A carton shelf hangs below a lift carriage on two uprights near its rear edge. Design the upright, the same for left and right; 40 a year. Heights are from the shelf's top face, y rearward from the upright's centre.
- Above: an arm with its underside at 230, 20 thick, with screw holes for M8 at y −10 and 20.
- Below: the shelf's sheet and a bar, 33 together, with holes for M8 at the same places.
- A back stop for cartons fixes to the inner face with two M6 screws, at y −15, heights 39 and 89.
- Worst load: a 30 kg carton on the lip of a flap, 816 ahead. With the shelf's own weight this is 136 N m per upright, tipping forward.
- Room from the upright's centre: 15 outward, to a cable; 45 inward.

The load is bending in the fore-and-aft plane, so the upright is a flat bar set edge-on: 60 deep and 20 wide, in 6061-T6. Its modulus is 20 × 60²/6 = 12,000 mm³, and 136 N m gives 11 MPa. The joints, not the bar, are what counts.

Tipping opens each joint at the front about the rear edge. The front screw, 40 from that edge, then pulls 136,000 × 40/(40² + 10²) = 3.2 kN. Both ends therefore have M8 threads 20 deep, and the 60 mm depth gives the screws their lever.

Stock 60 × 20 bar is sawn and milled to 230, so that both ends are square and the shelf hangs level. The two M6 threads for the back stop go right through, so the same piece serves left and right.

The part in CadQuery (millimetres):

```python
"""Hanger."""

import cadquery as cq

BOTH = (-1, 1)
PITCH = {3: 0.5, 4: 0.7, 5: 0.8, 6: 1, 8: 1.25, 10: 1.5, 12: 1.75}
TAP_DRILL = {3: 2.5, 4: 3.3, 5: 4.2, 6: 5, 8: 6.8, 10: 8.5}
HANGER_T = 20
HANGER_Y = 215
HANGER_W = 60
HANGER_TOP = 1238
HANGER_SCREW_YS = (-10, 20)
SHELF_Z = 1008
BACK_STOP_Z = 1072
BACK_STOP_SCREW = (200, 25)


def blind_taps(m, points, z, way, depth):
    """Threads at the major diameter, drilled three pitches deeper."""
    plane = cq.Workplane("XY", origin=(0, 0, z))
    threads = plane.pushPoints(points).circle(m / 2).extrude(way * depth)
    drills = (
        cq.Workplane("XY", origin=(0, 0, z))
        .pushPoints(points)
        .circle(TAP_DRILL[m] / 2)
        .extrude(way * (depth + 3 * PITCH[m]))
    )
    return threads.union(drills)


BACK_STOP_SCREWS = [(BACK_STOP_SCREW[0], BACK_STOP_Z + s * BACK_STOP_SCREW[1]) for s in BOTH]

length = HANGER_TOP - SHELF_Z
hanger_screws = [(0, y) for y in HANGER_SCREW_YS]
back_stop_holes = (
    cq.Workplane("YZ")
    .pushPoints([(y - HANGER_Y, z - SHELF_Z) for y, z in BACK_STOP_SCREWS])
    .circle(6 / 2)
    .extrude(HANGER_T / 2, both=True)
)
hanger = (
    cq.Workplane("XY")
    .box(HANGER_T, HANGER_W, length, centered=(True, True, False))
    .cut(blind_taps(8, hanger_screws, 0, 1, 20))
    .cut(blind_taps(8, hanger_screws, length, -1, 20))
    .cut(back_stop_holes)
)

result = hanger
```
